A survey boat's pontoon parts amidships for transport. This piece closes the stern half and locates the bow half. Heights are from the plane where the halves meet, positive into the stern half.

- Stern tube: 80 mm outside, bore 76.2 to 77.3 mm, its end at +2 mm. The piece stays in it for good.
- Bow half: a socket of 72 mm bore, from 0 to −41 mm, entered by hand.
- A clamp of 80 mm bore closes round the joint from −28 to +28 mm.
- The stern half stays watertight with the bow half removed.
- Load: the sunk bow half pushes up with 33 N, 350 mm from the joint.
- Fresh or brackish water, silt, sun.
- 20 a year.

The piece must be a plug, a seal and a locating nose in one, round and concentric, so I turn it from ABS bar.

The seat is 76 mm across and 41 mm long. It enters the tightest tube and leaves about 0.5 mm a side in a 77 mm bore for gap-filling adhesive. A 2 mm flange of 80 mm stops it on the tube's end and lies flush under the clamp.

The nose is 71.8 mm across, 0.1 mm a side under the socket, so it slides in by hand. At 38 mm long it stops 3 mm short of the socket's floor. A 1 mm chamfer leads it in. Its end is closed by a 2 mm floor, which seals the stern half.

The rest is bored out to 2 mm walls. The sunk bow half bends the nose with 33 × 350 = 11.6 N·m, which gives about 1.6 MPa.

The model, in OpenSCAD:

```openscad
// Spigot.

$fn = 180;

LEAD_IN = 0.6;
HULL_D = 80;
HULL_WALL = 1.5;
HULL_BORE = HULL_D - 2 * HULL_WALL;
BOND_LINE = 0.5;  // for gap-filling polyurethane: the bore of extruded pipe strays from 76.2 to 77.3

// bonded bulkheads
PLUG_D = HULL_BORE - 2 * BOND_LINE;
PLUG_LENGTH = 43;
PLUG_FLANGE = 2;
PLUG_WALL = 2;

// joint between the halves of a pontoon
SOCKET_D = 72;
SPIGOT_D = 71.8;
SPIGOT_LENGTH = 38;

BULKHEAD_OUTSIDE = [
    [PLUG_D / 2 - LEAD_IN, PLUG_LENGTH],
    [PLUG_D / 2, PLUG_LENGTH - LEAD_IN],
    [PLUG_D / 2, PLUG_FLANGE],
    [HULL_D / 2, PLUG_FLANGE],
    [HULL_D / 2, 0]
];
SPIGOT_NOSE = [
    [SPIGOT_D / 2, 0],
    [SPIGOT_D / 2, 1 - SPIGOT_LENGTH],
    [SPIGOT_D / 2 - 1, -SPIGOT_LENGTH]
];
SPIGOT_INSIDE = [
    [0, PLUG_WALL - SPIGOT_LENGTH],
    [SPIGOT_D / 2 - PLUG_WALL, PLUG_WALL - SPIGOT_LENGTH],
    [SPIGOT_D / 2 - PLUG_WALL, 4],
    [SOCKET_D / 2, 8],
    [SOCKET_D / 2, PLUG_LENGTH]
];
points = concat(BULKHEAD_OUTSIDE, SPIGOT_NOSE, [[0, -SPIGOT_LENGTH]], SPIGOT_INSIDE);

rotate_extrude()
    polygon(points);
```
